Inside a laser cabinet, a radiator with its fan hangs between two front posts, and this part carries it. Measured from the radiator's centre, the posts offer M4 threads at x ±202 mm, heights −151 and +149. They open toward the cabinet's inside, 22 mm behind its front panel. The radiator is 260 × 300 mm and has M4 threads at x ±122, heights ±130. Its air comes through an opening of 232 × 296 mm in the cabinet's front, on the same centre, and a 200 mm fan draws it. Radiator and fan weigh about 2.8 kg dry and reach 95 mm back. The cart is rolled over door sills, and the space is hidden but can be damp. 150 a year.

A flat frame does this job: 2 mm galvanised sheet, laser-cut, 432 × 340 mm. The zinc resists the damp, and nobody sees the part, so it needs no paint.

The window is 224 × 280 mm. That leaves the fan's 200 mm circle fully open, and keeps a 10 mm land from the window's edge to the centres of the radiator's screws. The fan sits on the radiator and draws only through it. The sheet around the window closes off the rest of the space between the posts at that height, so that less of the warmed air comes back to the radiator's front. Above and below the sheet the 22 mm gap behind the front panel stays open, and some warm air returns there; a foam strip along both edges closes it if the coolant runs too warm.

All eight holes are 4.5 mm for M4. The post holes lie 20 mm from the upper and lower edges. The load is small: 27 N dry, and about 32 N with half a litre of coolant. A jolt of 5 g over a sill makes that 160 N, or 40 N at each of the four post screws. Fore and aft, over the 80 mm to the radiator's screw, this bends a 40 mm strip of the sheet to about 120 MPa. Even soft galvanised sheet yields only at about 140 MPa, so the sheet needs no bends. The radiator's own case stiffens it once the two are screwed together.

The part in CadQuery (millimetres):

```python
"""Cooler plate. x runs across from the cabinet's middle and y up from the floor, so the radiator's centre is at (0, 591); the radiator lies against z = 0."""

import cadquery as cq

DOOR_W = 432
DOOR_SCREW_X = 202
COOLER_SCREW_Z = (440, 740)
INTAKE_W, INTAKE_H, INTAKE_Z = 232, 296, 591
SHELF_T = 2
RADIATOR_SCREW = (122, 130)
CLEAR = {2: 2.4, 3: 3.4, 4: 4.5, 5: 5.5, 6: 6.6, 8: 9, 12: 13.5}


def span(width, about=0):
    return about - width / 2, about + width / 2


def rounded(x, y, radius):
    """A plate between two x and two y, with round corners."""
    return (
        cq.Workplane("XY")
        .center(sum(x) / 2, sum(y) / 2)
        .rect(x[1] - x[0], y[1] - y[0])
        .extrude(SHELF_T)
        .edges("|Z")
        .fillet(radius)
    )


COOLER_SCREWS = [(x, z) for x in (-DOOR_SCREW_X, DOOR_SCREW_X) for z in COOLER_SCREW_Z]
RADIATOR_SCREWS = [(x * RADIATOR_SCREW[0], INTAKE_Z + z * RADIATOR_SCREW[1]) for x in (-1, 1) for z in (-1, 1)]

plate = rounded(span(DOOR_W), (COOLER_SCREW_Z[0] - 20, COOLER_SCREW_Z[1] + 20), 5)
plate = plate.cut(rounded(span(INTAKE_W - 8), span(INTAKE_H - 16, INTAKE_Z), 10))
screws = (
    cq.Workplane("XY")
    .pushPoints(COOLER_SCREWS + RADIATOR_SCREWS)
    .circle(CLEAR[4] / 2)
    .extrude(SHELF_T)
)

result = plate.cut(screws)
```
